Rubber buffers press down on a 130 kg load slung under a submersible, so that it cannot rattle. This part holds two of them below the hull.

Datum: the lower face of a 30 mm boss on the hull's keel.
- The boss has one M10 thread, 17.5 mm deep, on the centreline.
- The load's flat top lies 91 mm below.
- Buffers: 25 mm in diameter and 30 mm long, with M8 studs 10 mm long. They stand 62 mm either side of the centreline and are to be squeezed by 4 mm.
- Posts on both sides leave 105 mm from the centreline.
- Allow a push of 450 N up on each buffer.
- Immersed in seawater.
- Quantity: 50 a year.

A squeezed buffer is 26 mm long, so its seat must lie 91 - 26 = 65 mm below the boss. One arch cut from 20 mm marine aluminium plate reaches both seats.

The crown is 25 mm deep, with an 11 mm hole for one M10 screw from below. Two arms slope down to feet 32 mm wide. The plate is 20 mm thick, so each 25 mm buffer overhangs its foot by 2.5 mm fore and aft; the steel plate that carries its stud bridges that. Each foot has an M8 thread 13 mm deep for the stud. The outer edges lie 78 mm from the middle, well inside the posts.

The weakest section is the crown, where the screw hole leaves 9 of the 20 mm. There, 450 N x 62 mm gives 28 N·m, or 30 MPa at most, so the buffers do the yielding and the saddle stays stiff.

The laser cuts the outline. The holes run in the plane of the plate, so they are drilled on edge in a jig.

The part in CadQuery (millimetres):

```python
"""Saddle. Y points up, from 0 at the boss's lower face; X runs across the hull and Z through the plate.
LOAD_Z, LOAD_TOP and LUG_Z are heights from the hull's axis."""

import cadquery as cq

PITCH = {3: 0.5, 4: 0.7, 5: 0.8, 6: 1, 8: 1.25, 10: 1.5, 12: 1.75, 16: 2}
TAP_DRILL = {3: 2.5, 4: 3.3, 5: 4.2, 6: 5, 8: 6.8, 10: 8.5, 12: 10.2, 16: 14}
CLEAR = {3: 3.4, 4: 4.5, 5: 5.5, 6: 6.6, 8: 9, 10: 11, 12: 13.5}

HULL_R = 275
BOSS_H = 28
LUG_SUNK = 2
LOAD_Z = -472
LOAD_FLAT = 80
LOAD_TOP = LOAD_Z + LOAD_FLAT
LUG_Z = LOAD_TOP - LUG_SUNK
SADDLE_T = 20
SADDLE_CROWN = 25
BUFFER_Y = 62
BUFFER_H = 30
BUFFER_SQUEEZE = 4  # at 30 N/mm each, the four buffers on two saddles press with 480 N in all; 300 to 660 N with 1.5 mm of scatter either way
SADDLE_H = -HULL_R - BOSS_H - LUG_Z - BUFFER_H + BUFFER_SQUEEZE
SADDLE = [(20, 0), (BUFFER_Y + 16, 22 - SADDLE_H), (BUFFER_Y + 16, -SADDLE_H), (BUFFER_Y - 16, -SADDLE_H), (BUFFER_Y - 16, 18 - SADDLE_H), (12, -SADDLE_CROWN)]


def both_sides(right):
    """A symmetric outline from its right half, given from the top down."""
    return [*right[::-1], *((-x, y) for x, y in right)]


def tapped(at, size, depth):
    """The cutter for a tapped hole going up from at; threads are plain, at the major diameter."""
    radius = TAP_DRILL[size] / 2
    drilled = depth + 2 * PITCH[size]
    return (
        cq.Workplane("XY", origin=at)
        .polyline([(0, 0), (size / 2, 0), (size / 2, depth), (radius, depth), (radius, drilled), (0, drilled + 0.6 * radius)])
        .close()
        .revolve(360, (0, 0), (0, 1))
    )


saddle = cq.Workplane("XY").polyline(both_sides(SADDLE)).close().extrude(SADDLE_T)

bolt_hole = cq.Workplane("XZ", origin=(0, 0, SADDLE_T / 2)).circle(CLEAR[10] / 2).extrude(SADDLE_CROWN + 1)
saddle = saddle.cut(bolt_hole)

for x in (-BUFFER_Y, BUFFER_Y):
    saddle = saddle.cut(tapped((x, -SADDLE_H, SADDLE_T / 2), 8, 13))

result = saddle
```
